Two lugs hold the foot of the lift cylinder in a pallet truck's welded body. Please design the lug; we need 600 a year.

Measure from the axis of the foot pin, which is 25 mm in diameter and must not turn in the lug. The underside of a 20 mm steel plate lies 63 mm above. The plate ends 30 mm behind the axis, and from that edge a slot for the cylinder, 66 mm wide, runs in to 45 mm in front of the axis. The rear face of a 10 mm cross wall stands 51 mm in front, from 6 mm above the axis up to that plate. A 2 mm cover lies against the wall's lower edge and juts 2 mm behind its rear face. The cylinder's eye is 65 mm wide and 42 mm in diameter, and the two lugs flank it with 66 mm between them. The moving heel and a clamp on it come within 33 mm behind the axis. Below there is free access for a key, but at full lift a cross tube of 50 mm diameter rises there: its axis stops 48 mm in front of the pin's and 52 mm below it.

At the relief valve's setting the cylinder pushes down with 28.6 kN, shared by both lugs. The place is dry but dusty.

The cylinder pushes the pin down, away from the plate that the lug hangs from, so the lug works in tension with 14.3 kN. I cut it from 15 mm S355, which welds to the frame without care.

Its top edge gives 80 mm of weld under the plate, and its front edge 52 mm on the cross wall, which keeps it from folding forward. Below that the front slopes in toward the pin, and stays 18 mm clear of the raised tube.

Beside the bore 27 mm and 15 mm of steel remain: 14,300 / (42 × 15) = 23 MPa. Below it there are 15.5 mm.

The 25 mm bore is reamed after welding, when both lugs can be cut in one line. An M5 thread runs up into it from below, where a key reaches, for a set screw that stops the pin from turning. The screw takes a third of the bearing width; the rest sees about 60 MPa.

The model, in FreeCAD:

```python
"""Foot lug. x runs to the rear, y up and z through its thickness; the foot pin's axis is at x = 395, y = 260."""

import FreeCAD as App
import Part
from FreeCAD import Vector

WALL_T = 10
PLATE_Z = 323
GEAR_WALL_Y = 334
COVER_Z = 266
RAM_Y = 395
RAM_FOOT = 260
RAM_LUG_T = 15
SET_SCREW = 5
Y = Vector(0, 1, 0)
Z = Vector(0, 0, 1)


def set_screw_hole(centre, along):
    """A thread from a pin's bore to the outside."""
    return Part.makeCylinder(SET_SCREW / 2, 36, centre, along)


corners = [
    Vector(GEAR_WALL_Y + WALL_T, PLATE_Z, 0),
    Vector(GEAR_WALL_Y + WALL_T, COVER_Z + 5, 0),
    Vector(RAM_Y - 10, RAM_FOOT - 28, 0),
    Vector(RAM_Y + 27, RAM_FOOT - 28, 0),
    Vector(RAM_Y + 29, PLATE_Z, 0),
]
lug = Part.Face(Part.makePolygon(corners + corners[:1])).extrude(Z * RAM_LUG_T)

# the two upright edges at the foot
foot_edges = [e for e in lug.Edges
              if e.BoundBox.ZLength > RAM_LUG_T / 2 and e.CenterOfMass.y < RAM_FOOT - 27]
lug = lug.makeFillet(20, foot_edges)

lug = lug.cut(Part.makeCylinder(25 / 2, RAM_LUG_T, Vector(RAM_Y, RAM_FOOT, 0), Z))
lug = lug.cut(set_screw_hole(Vector(RAM_Y, RAM_FOOT, RAM_LUG_T / 2), -Y))

result = lug
Part.show(result)
```
